On the base of a toy dragonfly stands a small control console, and it needs a play lever that a child can flick round with a finger and that stays where it is left. The lever is held by one round hole in the console's front face: 4.9 mm, with a 6.1 x 0.95 recess at each end, through a 7.8 mm brick. The console's top is 10.4 mm above that hole's axis, and a rail crosses 16 mm in front of the face. A floor beam runs along the foot of the face; it reaches 8 mm out, and its top is 12 mm below the axis. It is pushed in by hand with at most 60 N, and 50,000 are needed a year.

One moulding does it all: a split peg, a round head and a stick. The peg is 4.95 mm in the 4.9 mm hole, so friction holds the lever at any angle it can reach, and its 5.5 mm barb catches in the far recess. A 2.4 mm slit, round at its root, lets the two halves bend in as they pass the hole. That bending calls for acetal.

The stick stands 3 mm in front of the face. It tapers from 2.7 to 1.6 mm and ends in a 2.6 mm ball, 14.3 mm above the axis. That leaves nearly 4 mm above the console for a fingertip. The lever can't go full circle: pointing straight down, the ball would be 2.3 mm into the floor beam. It swings about 145° either way from upright, and stops on the beam. The head ends 5 mm out, well short of the rail.

Stick and peg lie in one plane and the slit runs square to it. The mould parts in that plane and needs no side core.

CAD program (FreeCAD, mm):

```python
"""Console lever. The origin is on the hole's axis, 0.1 mm in front of the console's face; x points out of the face, and z up the stick."""

import FreeCAD as App
import Part
from FreeCAD import Vector

X, Y, Z = Vector(1, 0, 0), Vector(0, 1, 0), Vector(0, 0, 1)
PITCH = 8
PLAY = 0.1  # off each face, so that neighbours never bind
HOLE = 4.9
RECESS_DEEP = 0.95
PIN = 4.7  # a smooth pin, and the tip of every pin
GRIP = 0.05  # interference of pins, axles, bars and studs
COLLAR = 5.9
COLLAR_HIGH = 0.8
BARB = 5.5
PEG_SLIT = 2.4  # of a solid pin


def turned(*profile):
    """A round feature about z, from its (radius, z) profile."""
    points = [Vector(r, 0, z) for r, z in profile]
    return Part.Face(Part.makePolygon(points + points[:1])).revolve(Vector(0, 0, 0), Z, 360)


def slot(long, wide, high):
    """A block with round ends, along x and centred on the origin."""
    r, z = wide / 2, -high / 2
    c = long / 2 - r
    wire = Part.Wire([
        Part.LineSegment(Vector(-c, -r, z), Vector(c, -r, z)).toShape(),
        Part.Arc(Vector(c, -r, z), Vector(c + r, 0, z), Vector(c, r, z)).toShape(),
        Part.LineSegment(Vector(c, r, z), Vector(-c, r, z)).toShape(),
        Part.Arc(Vector(-c, r, z), Vector(-c - r, 0, z), Vector(-c, -r, z)).toShape(),
    ])
    return Part.Face(wire).extrude(Vector(0, 0, high))


def barbed(long, d, start=COLLAR_HIGH):
    """Profile of a pin from its collar out to its barb, which has a ramp to go in and a steeper one to pull out."""
    catch = long - RECESS_DEEP
    return [(COLLAR / 2, start), (d / 2, start), (d / 2, catch - PLAY), (BARB / 2, catch + 0.15), (BARB / 2, catch + 0.25), (PIN / 2, long - 0.15)]


def barb_flanks():
    disc = Part.makeCylinder(PITCH / 2, 2.6, Vector(0, 0, -1.3))
    return disc.cut(slot(BARB + PLAY, HOLE + PLAY, 4))


def peg(long=PITCH):
    """A split friction pin that is moulded onto a piece. Its slit runs along y, and is wide and round at its root: each half strains 1.6 % to pass the hole."""
    pin = turned((0, -0.6), (COLLAR / 2, -0.6), *barbed(long, HOLE + GRIP), (0, long - 0.15))
    pin = pin.cut(barb_flanks().translated(Vector(0, 0, long)))
    slit = slot(2 * long, PEG_SLIT, PITCH)
    slit = slit.rotated(Vector(0, 0, 0), X, 90).rotated(Vector(0, 0, 0), Y, -90)
    return pin.cut(slit.translated(Vector(0, 0, long + PLAY)))


base = turned((0, PLAY), (3.6, PLAY), (3.5, 1.4), (1.9, 1.8), (1.7, 4.4), (1.2, 5), (0, 5))
base = base.rotated(Vector(0, 0, 0), Y, 90)
pin = peg().rotated(Vector(0, 0, 0), Y, -90)
stick = Part.makeCone(1.35, 0.8, 13, Vector(3, 0, 0))
knob = Part.makeSphere(1.3, Vector(3, 0, 13))

result = base.multiFuse([pin, stick, knob]).removeSplitter()
Part.show(result)
```
